This conductor takes the neutral current of a distribution block from one inlet to twelve outlets.

- Current: 125 A at the inlet, falling at each outlet; up to 63 A at one outlet.
- Datum: the block's foot (y = 0) and back (z = 0).
- It lies in a straight channel 3.4 mm wide, with its floor at z = 6. The channel's walls end at y = 361.
- Twelve copper contacts, 8 mm wide, sit at z = 20. Their joints are centred at y = 14.8 and every 22.2 mm for six, then at y = 151.3 and every 22.2 mm for six more.
- The inlet's copper tail, 3 mm thick and 12 mm wide, lies on the same floor from y = 363.1 to 377.1.
- All joints must carry their current for life without retightening.
- Panel air up to 40 °C.
- 30,000 a year.

The narrow channel calls for a bar on edge. Copper ETP, 3 mm thick and 12 mm high, gives 36 mm², so the full 125 A makes 3.5 A/mm².

The bar is a flat comb, stamped from 3 mm strip with no bends. Twelve fingers, 6 mm wide, rise 2 mm from its edge to meet the contacts. Each offers 6 x 3 = 18 mm² for a weld, or 3.5 A/mm² at 63 A. Between the fingers the edge stays at z = 18.

At the inlet, the back edge is cut away by 3 mm over 14 mm, so the tail fits between the bar and the floor. The lap gives a weld of 3 x 14 = 42 mm². The bar is 9 mm high where the lap begins, 27 mm², and its front corner slopes off toward the end.

Joints are laser-welded, which leaves the copper hard, and the finished bar is tinned.

The model, in build123d:

```python
"""Busbar N. Modelled flat: x along the block, y toward the front"""

import math
from build123d import *

LENGTH = 408
FRONT = 53
RIB = 1.2
FLOOR = (4.5, 6)
BAR_T, BAR_Z = 3, (6, 18)  # 36 mm2 on edge
LINER_T = 0.8
DECK = BAR_Z[1] + LINER_T
SEAM = DECK + RIB
FOOT = 6
PITCH = 13
PHASE_WAYS = 21
N_PITCH = 22.2
N_WAYS = 6
N_FIRST = 7.3
MODULE = PHASE_WAYS * PITCH / 2
HEAD = FOOT + 2 * MODULE
MODULES_Y = [FOOT, FOOT + MODULE]
N_CELLS = [N_FIRST + i * N_PITCH for i in range(N_WAYS)]
N_Y = [m + y for m in MODULES_Y for y in N_CELLS][::-1]
PHASE_Y = [HEAD - (i + 0.5) * PITCH for i in range(PHASE_WAYS)]
TILT = 35
RIDGE = (334.3, 74.2)
TIER_STEP = (28.5, -42)
POLE_PITCH = 16
TIER_X = (20, 17.5)
SCREW_Y = -15.5
LAND_Z = -39.5
LAP = 14
FINGER_W, N_FINGER = 6, 1.5  # 18 mm2 of weld under each contact
JOGGLE_Y, JOGGLE_ANGLE, JOGGLE_L = 293, 10, 13  # leads L2 under its pole
JOGGLE_LEGS = [(JOGGLE_Y, -JOGGLE_ANGLE, BAR_T), (JOGGLE_L, JOGGLE_ANGLE, BAR_T), (LENGTH - JOGGLE_Y, 0, 0)]
LOWER = Pos(0, *RIDGE) * Rot(TILT, 0, 0)
UPPER = LOWER * Pos(0, *TIER_STEP)
POLES = {name: tier * Pos(x + side * POLE_PITCH / 2, 0, 0) for name, tier, x, side in
         [("N", UPPER, TIER_X[1], -1), ("L1", UPPER, TIER_X[1], 1), ("L2", LOWER, TIER_X[0], -1), ("L3", LOWER, TIER_X[0], 1)]}
INLETS = {name: pole * Pos(0, SCREW_Y, LAND_Z) for name, pole in POLES.items()}
FINGERS_Y = {"N": [y + N_FINGER for y in N_Y], "L1": PHASE_Y[::3], "L2": PHASE_Y[1::3], "L3": PHASE_Y[2::3]}
SIN, COS = math.sin(math.radians(TILT)), math.cos(math.radians(TILT))
LAND_BEND = (INLETS["N"].position.Z - FLOOR[1] - 2 * BAR_T * (1 - COS)) / SIN  # the upper tails lie on the floor


def bent_strip(start, heading, legs, thickness, width):
    """Strip bent in the xz plane: its middle line leaves start at the heading."""
    with BuildPart() as strip:
        with BuildSketch(Plane.XZ):
            with BuildLine():
                for length, bend, radius in legs:
                    leg = PolarLine(start, length, heading)
                    if bend:
                        start, heading = JernArc(leg @ 1, leg % 1, radius + thickness / 2, bend) @ 1, heading + bend
            trace(line_width=thickness)
        extrude(amount=width / 2, both=True)
    return strip.part


def bar_outline(name):
    """A bar's side view: a comb with a finger for each contact, and a seat for the land's tail."""
    seat = (INLETS[name] * Pos(0, -LAND_BEND - 2 * BAR_T * SIN, 2 * BAR_T * (1 - COS))).position
    (back, front), end, lap = BAR_Z, seat.Y, seat.Y - LAP
    if seat.Z > front:
        head = [(end, back), (end, seat.Z), (lap, seat.Z), (lap - BAR_T, front)]
    else:
        head = [(lap, back), (lap, back + BAR_T), (end, back + BAR_T), (end, back + 2 * BAR_T), (end - 2 * BAR_T, front)]
    comb = [(y + side * FINGER_W / 2, z) for y in FINGERS_Y[name] for side, z in ((1, front), (1, SEAM), (-1, SEAM), (-1, front))]
    return [(comb[-1][0], back), *head, *comb[:-1]]


name = "N"

with BuildPart() as bar:
    with BuildSketch():
        Polygon(*bar_outline(name), align=None)
    extrude(amount=2 * BAR_T if name == "L2" else BAR_T / 2, both=True)
    if name == "L2":
        add(bent_strip((0, 0), 0, JOGGLE_LEGS, BAR_T, 2 * FRONT), mode=Mode.INTERSECT)

result = bar.part
```
